- Forms the hub at each end of a ball-picking roller: it seats a thin end plate squarely on the axle.
- Axle: 20 mm bright bar, with a 6.2 mm cross hole near one end only.
- End plate: 3 mm steel, 200 mm across, with a 20.5 mm centre hole. The hub becomes one with its outer face.
- At one end the hub is locked to the axle through the cross hole, 8 mm outside the plate. At the other it must slide, so that tie rods can draw the roller's stack tight.
- Room: the axle's bearing begins 30 mm outside the plate.
- Loads per hub: about 300 N radially, and 280 N along the axle on a side slope.
- Wet grass. 800 a year, the same piece for both ends.

On its own, a 3 mm plate would rock on the axle and wear its edge. A ring 16 mm long gives it a proper seat and stays 14 mm clear of the bearing.

The bore is 20.2 mm, loose enough to slide on the bright bar when the stack is tightened. The outside is 35 mm, which leaves a wall of 7.4 mm for the weld and for the cross hole. That hole is 6.2 mm, for an M6 bolt right through ring and axle, and sits in the middle of the length, with almost 5 mm of metal on each side. The bolt carries only the 280 N along the axle and turns the axle with the roller, so M6 is ample.

Being round, the ring is bored and parted off S235 bar, with 0.5 mm chamfers, and then cross-drilled. The sliding end simply leaves its hole empty.

The part in OpenSCAD (millimetres):

```openscad
// Collar. Its z runs along the axle, and its origin is the middle of the ring, 8 mm outside the end plate.

$fn = 96;

COLLAR_D = 35;
COLLAR_LENGTH = 16;
COLLAR_HOLE = 6.2;

// (radius, z) corners: the outside runs upward, the bore back down.
COLLAR = [
    [COLLAR_D / 2 - 0.5, -COLLAR_LENGTH / 2],
    [COLLAR_D / 2, 0.5 - COLLAR_LENGTH / 2],
    [COLLAR_D / 2, COLLAR_LENGTH / 2 - 0.5],
    [COLLAR_D / 2 - 0.5, COLLAR_LENGTH / 2]
];
COLLAR_BORE = [
    [10.6, COLLAR_LENGTH / 2],
    [10.1, COLLAR_LENGTH / 2 - 0.5],
    [10.1, 0.5 - COLLAR_LENGTH / 2],
    [10.6, -COLLAR_LENGTH / 2]
];

module collar() {
    difference() {
        rotate_extrude()
            polygon(concat(COLLAR, COLLAR_BORE));
        rotate([90, 0, 0])
            cylinder(d = COLLAR_HOLE, h = 70, center = true);
    }
}

collar();
```
